We need the white shell over the back of a robot hand, 500 a year. It keeps fingers and dust off the drives indoors, and carries no grip load. No fastener or mould mark may show on it.

Datum: centre of the wrist's end face, x toward the little finger, y toward the back, z toward the fingertips. In the plane y = 5 yours meets the palm's cover and, below z = 58.8, the 1.1 mm rubber pad that lies on it. At the wrist you continue a 37 mm round collar that ends at z = 11.2.

The knuckle axes pass through (-26.7, 5.4, 84.8), (-8.9, 6.2, 89.3), (9, 7.6, 88.6) and (27, 5.6, 83.6). The finger drives, 10 mm wide there, reach 10.4 mm behind each axis, 13 mm below it. Frame parts reach y = 15.8, and 16.6 below z = 15.5.

The frame offers three flats that face you, at (-16.1, 10.4, 69.7), (16.7, 10.4, 69.7) and (-5.1, 11.7, 18.1). Each has a 2.4 mm hole, open from the palm side. The screws' heads seat at y = 7.9 for the upper two and at y = 9.9 for the lowest.

A closed, curved shell with a clean face, 500 times a year, is a job for injection moulding. PC-ABS takes paint-free white and knocks. The wall is 1.1 mm.

The mould opens along y, so the seam is the flat plane y = 5 and the bosses are drafted.

Four ridges run into the fingers. Their crowns stand 12.8 mm behind the knuckle axes where the drives reach 10.4 mm, which leaves 1.3 mm under the wall. Between them the shell drops, so the back follows the knuckles instead of boxing them in.

Three bosses, 4.2 mm across at their free ends, land on the frame's flats. Their 1.7 mm holes take 2.2 x 5 mm screws for plastics from the palm side, so no head shows.

Over the upper two holes the face lies at about y = 15.4 and falls toward the fingers. Holes for 6.5 mm screws would end at y = 14.9, with 0.5 mm of skin over their middle and 0.2 mm at their rim, and would show. A flat end at y = 14 would leave 1.1 mm at that rim but 1.7 mm at the opposite one, thick enough to sink. So all three holes end parallel to the face, 0.8 mm under it. Their core pins are cut to that slope and keyed, so that they can't turn.

In the upper two the screws reach y = 12.9, over 1 mm short of the skin, and grip 2.5 mm. In the lowest they grip 3.2 mm. All three are alike, so no longer one can get under the thin skin.

The bosses' walls are also 1.2 to 1.3 mm thick on a 1.1 mm skin, about twice what keeps a face free of sink marks. Thinner walls could split round the screws. Instead a groove 0.3 mm deep and 1 mm wide runs in the skin round each boss's foot, on the inside, and the hole goes as deep into the skin. The largest ball that fits into the corner shows what this gains:

- plain skin: 1.1 + 1.3² / (4 x 1.1) = 1.5 mm
- with groove and deeper hole: 0.8 + 1.3² / (4 x 0.8) = 1.3 mm
- a wall of the usual 0.66 mm on plain skin: 1.1 + 0.66² / (4 x 1.1) = 1.2 mm

The 0.1 mm that is left can still draw a faint mark, so the first mouldings must be looked at over the bosses in slanting light before the mould is accepted.

The plastic enters through a 1.3 mm post inside, at x = 0.2 and z = 72. The post ends free between the two middle housings, so the gate's mark touches nothing and leaves face and seam clean.

The part in build123d (millimetres):

```python
"""Back cover."""

import functools
import math
from bisect import bisect
from itertools import accumulate
from typing import NamedTuple
from build123d import *

class Finger(NamedTuple):
    knuckle: tuple  # middle of the knuckle axis
    fan: float  # degrees toward the little finger
    roll: float  # degrees about its own length
    inner: float  # knuckle to middle joint
    outer: float  # middle joint to tip
    curl: float  # how far the tip stands toward the palm
    window_rise: float = 0  # not used for this cover


FINGERS = {
    "Index": Finger((-26.7, 5.4, 84.8), -6.5, 6, 28.5, 33, 3),
    "Middle": Finger((-8.9, 6.2, 89.3), -2.4, 0, 33, 37, 5.5, window_rise=0.6),
    "Ring": Finger((9, 7.6, 88.6), 2, -3, 30, 34, 1),
    "Little": Finger((27, 5.6, 83.6), 6.6, -9, 26, 28, 2.6),
}
SEAM_Y = 5  # where the back cover meets the palm cover and the pad
WRIST_Z = 11.3
PALM = [(WRIST_Z - 1, -18.2, 18.2, -18.4, 18.4, 0, 2, 2, 0), (14.5, -19.9, 20.2, -18.3, 18.5, 1.2, 2.1, 2.05, 0.4), (19, -22.2, 23.4, -17, 18.5, 3.2, 2.3, 2.1, 2),
        (25, -24.6, 26.9, -14.4, 18.4, 4.5, 2.7, 2.2, 5), (33, -27, 30, -11.3, 18.2, 4.5, 3.5, 2.3, 7), (43, -29.8, 32.5, -8.8, 18.1, 4.5, 4.5, 2.5, 6),
        (52, -32.3, 33.9, -7.7, 18.3, 4.5, 5, 3, 2), (60, -33.2, 34.5, -7.2, 18, 4.5, 5, 3.2, 0), (68, -33.6, 34.6, -6.8, 16.4, 4.5, 5, 3.1, 0),
        (74, -33.7, 34.3, -5.6, 13.8, 4.5, 4.5, 3, 0), (79, -33.9, 34.2, -2.4, 10.6, 4.5, 4, 3, 0), (85, -34.3, 34.7, 1, 9, 4.5, 4, 3, 0), (94, -35, 35.4, 1.5, 8.6, 4.5, 4, 3, 0)]
BALL_X, BALL_SPREAD = -15, 14
KNUCKLE_RIDGE = [(-45, 9, -5, 5), (-34, 9, -8, 9), (-24, 8.8, -10, 11.2), (-13, 8.4, -11.2, 12.8), (-6, 8, -9.6, 12.2), (-1, 7.7, -7.6, 10.7), (3, 7.5, -6.5, 8.5), (12, 7.4, -6, 6)]
RIDGE_FULL, RIDGE_BLEND = 2.7, 2.6
WALL, DRAFT = 1.1, 0.018  # of the covers and of the palm pad
MOUTH = [(-16, -7.6), (-7.5, -5.8, 8), (2.8, -3.5, 4), (5.3, 1.3, 3), (10, 3.1), (16, 4)]  # the covers' edge under a finger, (y, z) from its knuckle axis
WEBS, WEB_SLIT = [(-17.2, 78), (0, 80.4), (17.4, 77.5)], 1.8  # (x, z) of the slits' ends between the fingers
BACK_BOSSES = [(-16.1, 69.7), (16.7, 69.7), (-5.1, 18.1)]
GATE_POST, GATE_POST_D = (0.2, 72), 1.3  # (x, z): the back cover is filled through a post that ends free between the two middle housings
FRAME_FRONT = 7.9
TABS_FROM, TAB_BACK, SILL_SEATS, HOLE_LONG = 66.5, 10.4, (9.9, 11.7), 7.7  # z and y of the tabs for the back cover; y under its lowest screw and boss; from a screw's head to past the skin's inside, which ends the hole
RELIEF, RELIEF_D = 0.3, 6.2  # the skin is so much thinner over each boss's hole and in a groove round its foot; the groove's outer diameter


def smooth(rows, at):
    """The row at that value of its first column, on curves through the given rows that never overshoot."""
    k = min(max(bisect([r[0] for r in rows], at) - 1, 0), len(rows) - 2)
    step = rows[k + 1][0] - rows[k][0]
    t = min(max((at - rows[k][0]) / step, 0), 1)

    def slope(i, c):
        rates = [(b[c] - a[c]) / (b[0] - a[0]) for a, b in zip(rows[max(i - 1, 0):i + 1], rows[max(i - 1, 0) + 1:i + 2])]
        p, q = rates[0], rates[-1]
        return 2 * p * q / (p + q) if p * q > 0 else 0

    return [(1 + 2 * t) * (1 - t) ** 2 * a + t * (1 - t) ** 2 * step * slope(k, c) + t * t * (3 - 2 * t) * b + t * t * (t - 1) * step * slope(k + 1, c)
            for c, (a, b) in enumerate(zip(rows[k], rows[k + 1]))]


def spaced(points, count):
    """count + 1 points at even steps along a line of points."""
    run = [0, *accumulate(math.dist(a, b) for a, b in zip(points, points[1:]))]
    out = []
    for s in (run[-1] * k / count for k in range(count + 1)):
        i = min(bisect(run, s) - 1, len(points) - 2)
        t = (s - run[i]) / (run[i + 1] - run[i])
        out.append(tuple(a + (b - a) * t for a, b in zip(points[i], points[i + 1])))
    return out


def arch(u, full):
    """Height of a rounded section, from 1 in its middle to 0 at u = -1 and 1."""
    return max(1 - abs(u) ** full, 0) ** (1 / full)


def section(front, back):
    """A closed outline through two rows of points with the same ends."""
    return Wire([Edge.make_spline([Vector(p) for p in side], parameters=list(range(len(side)))) for side in (front, back)])


def outline(corners):
    """A face through corners (u, v) or (u, v, radius)."""
    edges, ends = [], []
    for a, b, c in zip(corners[-1:] + corners[:-1], corners, corners[1:] + corners[:1]):
        p = Vector(b[:2])
        if len(b) < 3 or not b[2]:
            ends.append((p, p))
            continue
        back, on = (Vector(a[:2]) - p).normalized(), (Vector(c[:2]) - p).normalized()
        half = math.acos(back.dot(on)) / 2
        ends.append((p + back * (b[2] / math.tan(half)), p + on * (b[2] / math.tan(half))))
        edges.append(Edge.make_three_point_arc(ends[-1][0], p + (back + on).normalized() * (b[2] / math.sin(half) - b[2]), ends[-1][1]))
    edges += [Edge.make_line(a[1], b[0]) for a, b in zip(ends, ends[1:] + ends[:1]) if (a[1] - b[0]).length > 1e-6]
    return Face(Wire(edges))


def prism(face, axis, start, end):
    """That face drawn out along an axis. Its u and v are y and z along "x", x and z along "y", x and y along "z"."""
    plane, way = {"x": (Plane.YZ, Vector(1, 0, 0)), "y": (Plane.XZ, Vector(0, 1, 0)), "z": (Plane.XY, Vector(0, 0, 1))}[axis]
    return Solid.extrude((plane * face).translate(way * start), way * (end - start))


def block(x, y, z):
    """A box between two values along each axis."""
    return Solid.make_box(x[1] - x[0], y[1] - y[0], z[1] - z[0], Plane((x[0], y[0], z[0])))


def cut(*tools):
    """Takes these solids from the piece that is being built."""
    add(list(tools), mode=Mode.SUBTRACT)


def drafted(corners_at, *places):
    """A solid along y through outlines (x, z) that depend on y."""
    return Solid.make_loft([(Plane.XZ.offset(-y) * outline(corners_at(y))).outer_wire() for y in places], ruled=True)


def module(f):
    return Pos(f.knuckle) * Rot(0, f.fan, 0) * Rot(0, 0, f.roll)


def palm_y(x, z, side):
    """The palm's front (-1) or back (1) at x and z: its own rounded section, blended with the four ridges."""
    _, x0, x1, front, back, mid, full_front, full_back, ball = smooth(PALM, z)
    u = (2 * x - x0 - x1) / (x1 - x0)
    high = (back - mid) * arch(u, full_back) if side > 0 else (mid - front + ball * math.exp(-((x - BALL_X) / BALL_SPREAD) ** 2)) * arch(u, full_front)
    for f in FINGERS.values():
        _, half, *faces = smooth(KNUCKLE_RIDGE, z - f.knuckle[2])
        top = f.knuckle[1] + faces[side > 0] - mid
        middle = ridge_x(f, z) - top * math.sin(math.radians(f.roll)) * 0.5
        low, far = max(middle - half, x0), min(middle + half, x1)
        if z - f.knuckle[2] > KNUCKLE_RIDGE[0][0]:
            ridge = side * top * arch((2 * x - low - far) / (far - low), RIDGE_FULL)
            blend = min(RIDGE_BLEND, 0.4 * max(high, ridge)) + 1e-9
            high = max(high, ridge) + max(blend - abs(high - ridge), 0) ** 2 / (4 * blend)
    return mid + side * high


def ridge_x(f, z):
    return f.knuckle[0] + (z - f.knuckle[2]) * math.tan(math.radians(f.fan))


@functools.cache
def palm_points(z, side):
    """Points over one side of the palm's section, in the same order on every section: crests and valleys of the ridges among them."""
    _, x0, x1, *_ = smooth(PALM, z)
    narrow = min((x1 - x0) / 62, 1)
    crests = [ridge_x(f, z) * narrow for f in FINGERS.values()]
    marks = [x0, *(x for a, b in zip(crests, crests[1:]) for x in (a, (a + b) / 2)), crests[-1], x1]
    points = []
    for k, (a, b) in enumerate(zip(marks, marks[1:])):
        xs = [a + (b - a) * (1 - math.cos(math.pi * i / 40)) / 2 for i in range(41)]
        points += spaced([(x, palm_y(x, z, side)) for x in xs], 7 if k in (0, 7) else 5)[bool(k):]
    mid = smooth(PALM, z)[5]
    return [(x0, mid), *points[1:-1], (x1, mid)]


@functools.cache
def palm_body(inside=0.0):
    """The solid palm, or what lies so far inside its skin."""
    low, high, count = PALM[0][0] - inside / 10, PALM[-1][0] + inside / 10, 26
    wires = []
    for z in (low + (high - low) * k / count for k in range(count + 1)):
        halves = []
        for side in (-1, 1):
            here, under, over = (palm_points(z + dz, side) for dz in (0, -1, 1))
            row = []
            for i, (x, y) in enumerate(here):
                a, b = here[max(i - 1, 0)], here[min(i + 1, len(here) - 1)]
                out = Vector(a[1] - b[1], b[0] - a[0]).normalized() * side if 0 < i < len(here) - 1 else Vector(1 if i else -1, 0)
                slope = (Vector(over[i]) - Vector(under[i])).dot(out) / 2
                row.append(tuple(Vector(x, y, z) - out * inside * math.hypot(1, min(abs(slope), 0.7))))
            halves.append(row)
        wires.append(section(*halves))
    return Solid.make_loft(wires)


def mouths():
    """What is cut from the covers under and between the fingers."""
    edges = [-45, *(x for x, _ in WEBS), 45]
    side = outline([*MOUTH, (16, 20), (-16, 20)])
    tools = [(module(f) * prism(side, "x", -20, 20)) & block((a, b), (-20, 30), (60, 100)) for f, a, b in zip(FINGERS.values(), edges, edges[1:])]
    for x, z in WEBS:
        def slit(y):
            half = WEB_SLIT / 2 - DRAFT * (y - SEAM_Y)
            low = z + WEB_SLIT / 2 - half
            return [(x - half, low, half - 0.1), (x + half, low, half - 0.1), (x + half + 1, 100), (x - half - 1, 100)]
        tools.append(drafted(slit, -20, 25))
    return tools


def webs(side, less=0.0):
    """Floors that close the gaps between the housings, in the palm cover (-1) or the back cover (1)."""
    def web(x, z, y):
        more = side * DRAFT * (y - SEAM_Y) - less
        return [(x - 2.6 - more, z - 1.2 - more), (x + 2.6 + more, z - 1.2 - more), (x + 2.6 + more, 100), (x - 2.6 - more, 100)]
    return [drafted(functools.partial(web, x, z), -20, 25) for x, z in WEBS]


def post(x, z, start, end, d):
    """A drafted boss along y, d across at its free end."""
    return Solid.make_cone(d / 2, d / 2 + 0.012 * abs(end - start), abs(end - start), Plane((x, start, z), z_dir=(0, end - start, 0)))


def cover_seats(z):
    """y of the head of the back cover's screw at that height, and of the frame's back there."""
    return (FRAME_FRONT, TAB_BACK) if z > TABS_FROM else SILL_SEATS


with BuildPart() as part:
    add(palm_body())
    add(block((-40, 40), (SEAM_Y, 30), (WRIST_Z, 93.5)), mode=Mode.INTERSECT)
    thinned = palm_body(WALL - RELIEF)  # the bosses' holes and grooves end on it, parallel to the face
    grooves = [post(x, z, 22, cover_seats(z)[1], RELIEF_D) & thinned for x, z in BACK_BOSSES]
    cut(palm_body(WALL).fuse(*grooves).cut(*webs(1), post(*GATE_POST, SEAM_Y, 22, GATE_POST_D), *(post(x, z, cover_seats(z)[1], 22, 4.2) for x, z in BACK_BOSSES)))
    cut(*(post(x, z, cover_seats(z)[0] + HOLE_LONG, FRAME_FRONT, 1.7) & thinned for x, z in BACK_BOSSES))
    for tool in mouths():
        cut(tool)

result = part.part
```
